The front wheel of a rubber track is pushed forward by an M10 screw to tension the track. This part anchors that screw on the side beam. Measured from the part's centre on the beam's outer face:

- Screw axis: along the beam, 11 mm out from the face, at mid-height.
- The beam offers two M6 threads, 15 mm above and 15 mm below centre, 15 mm deep; the beam is 56 mm high, but a spanner gap cuts it away from 9 mm to 55 mm behind centre, from its top down to 20 mm below centre.
- The wheel's slider comes as near as 18 mm in front.
- Behind, the screw's head comes as near as 20 mm, with a 5 mm locknut in between.
- Thrust along the screw: up to 1,180 N, pushing the part rearward.
- Outdoors in mud; 20 needed a year.

The screw pushes 11 mm off the beam, so the block must resist tipping as well as thrust. I mill it from aluminium 6061-T6, 20 mm long, 46 mm high and 22 mm thick.

The 20 mm length gives the M10 thread two diameters of engagement. It leaves 8 mm to the slider in front and 5 mm beyond the locknut behind. Tipping is 1,180 × 11 = 13 N m; about the edge of the beam's spanner gap, 9 mm from the screws, that is 1.44 kN shared by two M6.

The M6 holes cross above and below the tension thread, with 6.7 mm of metal between. Their heads sink 6 mm into the outer face, so they stay flush. That leaves 16 mm under each head.

CAD program (CadQuery, mm):

```python
"""Tension block."""

import cadquery as cq

CLEAR = {3: 3.4, 4: 4.5, 5: 5.5, 6: 6.6, 8: 9}
COUNTERBORE = {4: 8, 5: 10, 6: 11}
SLIDER_T = 22
BLOCK_L = 20
BLOCK_H = 46
BLOCK_SCREWS = 30

block = (
    cq.Workplane("XY")
    .box(BLOCK_L, BLOCK_H, SLIDER_T, centered=(True, True, False))
    .edges("|Z")
    .fillet(3)
    .faces(">Z")
    .workplane(origin=(0, 0, SLIDER_T))
    .pushPoints([(0, e * BLOCK_SCREWS / 2) for e in (-1, 1)])
    .cboreHole(CLEAR[6], COUNTERBORE[6], 6)
    .faces(">X")
    .workplane(origin=(BLOCK_L / 2, 0, SLIDER_T / 2))
    .hole(10, BLOCK_L)
)

result = block
```
